- Closes the outer end of a greased roller bearing housing, at the free end of a turbine shaft, and keeps the bearing's outer ring in place.
- Datum: the housing's end face, 250 mm across, and the shaft axis.
- Housing: bore 180; eight M10 threads on a 220 circle, the first 22.5° from the vertical.
- Bearing: outer ring 180 across, its face 49 inside the datum. A loose ring backs it on the far side.
- Shaft: ends 25 inside the datum. It carries a nut 130 across and moves lengthwise as it warms. Nothing may touch it.
- This bearing takes no thrust, as its rollers slide along the inner ring.
- Spent grease arrives through the rollers and must be let out low down.
- Damp station, running day and night. 20 needed yearly, made by an iron foundry with a machine shop.

One turned casting can both close the housing and hold the outer ring. I use cast iron, which the foundry pours itself.

- A spigot 49 mm long reaches from the end face to the bearing and stops its outer ring. It is 179.9 mm across, an easy fit in the 180 bore, and its wall is about 9 mm, so it presses on the outer ring only.
- Inside the spigot the room is at least 158 mm across, which leaves 14 mm round the 130 mm nut.
- The floor is recessed 6 mm, so it stands 31 mm from the shaft's end. The shaft can grow freely and spent grease has room to collect.
- The flange is 250 × 22 mm, flush with the housing, with eight 11 mm holes for the M10 screws.
- A hole for an M10 drain screw sits 70 mm below the axis, near the bottom of the grease room.

The part in OpenSCAD (millimetres):

```openscad
// Blind cover. z = 0 is the housing's end face, with z outward along the shaft's axis; x points up.

$fn = 192;
eps = 0.01;

BEARING_D = 180;
BEARING_W = 46;
HOUSING_D = 250;
HOUSING_W = 144;
COVER_T = 22;
COVER_FLOOR = 6;
COVER_SPIGOT_WALL = 9;
COVER_SCREWS = on_circle(220, 8, 22.5);
COVER_DRAIN = [-70, 0];  // lets spent grease out
COVER_DRAIN_D = 10;
M10_CLEARANCE = 11;
FILLET_STEPS = 12;

function on_circle(d, count, start = 0) =
    [for (k = [0 : count - 1]) d / 2 * [cos(start + 360 * k / count), sin(start + 360 * k / count)]];

function xy(p) = [p[0], p[1]];
function unit(v) = v / norm(v);

// Points of the arc with radius r that rounds corner p between a and b.
function fillet(a, p, b, r) =
    let (
        u = unit(a - p),
        v = unit(b - p),
        half = acos(u * v) / 2,
        centre = p + unit(u + v) * r / sin(half),
        from = p + u * r / tan(half) - centre,
        start = atan2(from[1], from[0]),
        sweep = (cross(u, v) < 0 ? 1 : -1) * (180 - 2 * half)
    )
    [for (k = [0 : FILLET_STEPS])
        let (angle = start + sweep * k / FILLET_STEPS)
        centre + r * [cos(angle), sin(angle)]];

// A face with corners [x, y] or [x, y, fillet].
module outline(points) {
    n = len(points);
    polygon([
        for (i = [0 : n - 1])
            let (p = points[i])
            each len(p) == 3
                ? fillet(xy(points[(i + n - 1) % n]), xy(p), xy(points[(i + 1) % n]), p[2])
                : [p]
    ]);
}

// Revolves corners [radius, z] or [radius, z, fillet] about z.
module turned(profile) {
    rotate_extrude()
        outline(profile);
}

module bore(d, z0, z1, places) {
    for (p = places)
        translate([p[0], p[1], z0 - eps])
            cylinder(d = d, h = z1 - z0 + 2 * eps, $fn = 64);
}

module bearing_cover() {
    spigot = (HOUSING_W - BEARING_W) / 2;
    seat = BEARING_D / 2 - 0.05;
    inner = BEARING_D / 2 - COVER_SPIGOT_WALL;

    difference() {
        turned([
            [0, COVER_FLOOR],
            [inner - 2, COVER_FLOOR, 3],
            [inner, -spigot],
            [seat - 1, -spigot],
            [seat, 2 - spigot],
            [seat, 0],
            [HOUSING_D / 2, 0],
            [HOUSING_D / 2, COVER_T, 5],
            [0, COVER_T]
        ]);
        bore(M10_CLEARANCE, 0, COVER_T, COVER_SCREWS);
        bore(COVER_DRAIN_D, 0, COVER_T, [COVER_DRAIN]);
    }
}

bearing_cover();
```
